A steady rest is held on a lathe's bed by one M20 bolt, which pulls a part up against the underside of the two ways. Design that part; 200 a year.

Centre it on the bolt's axis. The ways' inner edges are 110 mm to each side, and their undersides are flat and clear from there out to 160 mm. The bolt has a hexagon head, 30 mm across flats and 12.5 mm high, below your part. It is tightened from above with 30 kN, and nobody can reach the head with a spanner. When the bolt is slackened, the part must not turn far enough to lose its hold on the ways. It has to go in from above, through the gap. Chips and coolant fall on it constantly.

It is a short, thick beam. Each way takes 15 kN at about 143 mm from the bolt, so the middle is bent with 2.1 kN m. Beside the bolt's hole I count on 80 x 38 mm and ignore the ribs: 6 x 2.1 kN m / (80 x 38²) is about 110 MPa. Grey iron has little in hand there when someone leans on the spanner, so it is ductile iron, sand cast with 3° of draft.

It is about 304 x 112 mm. Lengthwise along the bed it passes through the gap and is then turned across. On top, only a narrow pad at each end is milled to bear on the ways, both in one setting, with a pass across each end. Two ribs, 206 mm long, rise 9 mm above the pads between the ways and stop the plate after about 7° of turn, as long as the nut is backed off by less than 9 mm.

Underneath, a slot 30.5 wide and 12.5 deep holds the bolt's head by its flats.

The part in build123d (millimetres):

```python
"""Clamp plate."""

from functools import cache
from build123d import *

STOCK = 3
CLAMP_HOLE = 22
PLATE_L, PLATE_W, PLATE_T, PLATE_CORNER_R, PLATE_DRAFT = 304, 112, 38, 16, 3
RIB_L, RIB_GAP, RIB_H, END_PAD_W, END_PAD_H = 206, 66, 12, 14, 3
HEAD_SLOT_L, HEAD_SLOT_W = 50, 30.5  # keeps the bolt from turning
CLAMP_HEAD_H = 12.5
UP = (Align.CENTER, Align.CENTER, Align.MIN)


@cache
def cast_clamp_plate():
    with BuildPart() as plate:
        with BuildSketch(Plane.XY.offset(-STOCK)):
            RectangleRounded(PLATE_L, PLATE_W, PLATE_CORNER_R)
        extrude(amount=STOCK + PLATE_T + RIB_H, taper=PLATE_DRAFT)
        chamfer(plate.edges().group_by(Axis.Z)[-1], 1.5)
        with BuildPart(mode=Mode.SUBTRACT) as hollow:  # leaves a rib along each side and a pad at each end
            with BuildSketch(Plane.XY.offset(PLATE_T + RIB_H)) as outline:
                Rectangle(PLATE_L - 2 * END_PAD_W, 2 * PLATE_W)
                with Locations((0, PLATE_W), (0, -PLATE_W)):
                    Rectangle(RIB_L, 2 * PLATE_W - RIB_GAP, mode=Mode.SUBTRACT)
                fillet(outline.vertices(), 6)
            extrude(amount=-RIB_H, taper=2 * PLATE_DRAFT)
            fillet(hollow.edges().group_by(Axis.Z)[0], 3)
        with Locations(*[(side * PLATE_L / 2, 0, PLATE_T + END_PAD_H + STOCK) for side in (1, -1)]):
            Box(4 * END_PAD_W, PLATE_W, RIB_H, align=UP, mode=Mode.SUBTRACT)
    return plate.part


with BuildPart() as plate:
    add(cast_clamp_plate())
    split(bisect_by=Plane.XY)
    with Locations(*[(side * PLATE_L / 2, 0, PLATE_T + END_PAD_H) for side in (1, -1)]):
        Box(4 * END_PAD_W, PLATE_W, 2 * STOCK, align=UP, mode=Mode.SUBTRACT)
    with BuildSketch():
        SlotOverall(HEAD_SLOT_L, HEAD_SLOT_W)
    extrude(amount=CLAMP_HEAD_H, mode=Mode.SUBTRACT)
    Hole(CLAMP_HOLE / 2)

result = plate.part
```
